Dealers take several plastic covers off this robot for service, and each cover screw needs firm metal behind it. That is this post's only task.

It stands on a plate or deck 4 mm thick, over a 5.5 mm hole. At four of the six places the plate ends 6.7 mm from that hole's axis, on the cover's side. The cover's inner face is upright and lies 8.3 to 8.6 mm from that hole's axis. An M4 screw comes through the cover horizontally, square to it, 62 mm above the deck, and reaches up to 12 mm beyond the cover's face. Another cover begins 70 mm above the deck, so nothing may stand higher.

Reckon with someone pulling at the cover: 100 N outward at the screw. The place is indoors, with some peroxide in the air. Each robot has six, which makes 1,800 a year.

A square bar offers the cover a flat face without any milling, so the post is 16 mm square 6061-T6, sawn to 69 mm. That leaves 1 mm under the next cover, and a gap of 0.3 to 0.6 mm behind this one.

The cover's face decides the width: it lies 8.3 mm from the hole's axis at the nearest, and half of 16 mm just clears it. With 100 N at 62 mm, the post tilts about its foot's edge, 8 mm from the screw, or about the plate's edge where that ends sooner, at 6.7 mm. There it loads the screw most, with 100 × 62 / 6.7 = 925 N. An M5 in a 17 mm deep thread bears this easily. The bar itself sees 6.2 N m, about 9 MPa.

The M4 thread runs right through at 62 mm. It takes any screw length the covers need and can be tapped without watching the depth. Its centre is 7 mm below the top, and it lies well above the end of the foot's thread.

The model, in CadQuery:

```python
"""Waist post."""

import cadquery as cq

PITCH = {3: 0.5, 4: 0.7, 5: 0.8, 6: 1.0, 8: 1.25, 22: 1.0}
deck_t = 4
slot_top = 286
waist_post_w = 16
waist_top = 360
post_screw_h = 62
lower_deck_top = slot_top + deck_t


def tapped(m, depth):
    """Blind threads, drilled three pitches deeper."""
    thread = cq.Workplane("XY").circle(m / 2).extrude(depth)
    drill = cq.Workplane("XY").circle((m - PITCH[m]) / 2).extrude(depth + 3 * PITCH[m])
    return thread.union(drill)


thread_depth = 17

half = waist_post_w / 2
post = (
    cq.Workplane("XY")
    .rect(waist_post_w, waist_post_w)
    .extrude(waist_top - 1 - lower_deck_top)
    .cut(tapped(5, thread_depth))
    .cut(cq.Workplane("XZ").center(0, post_screw_h).circle(4 / 2).extrude(half, both=True))
)

result = post
```
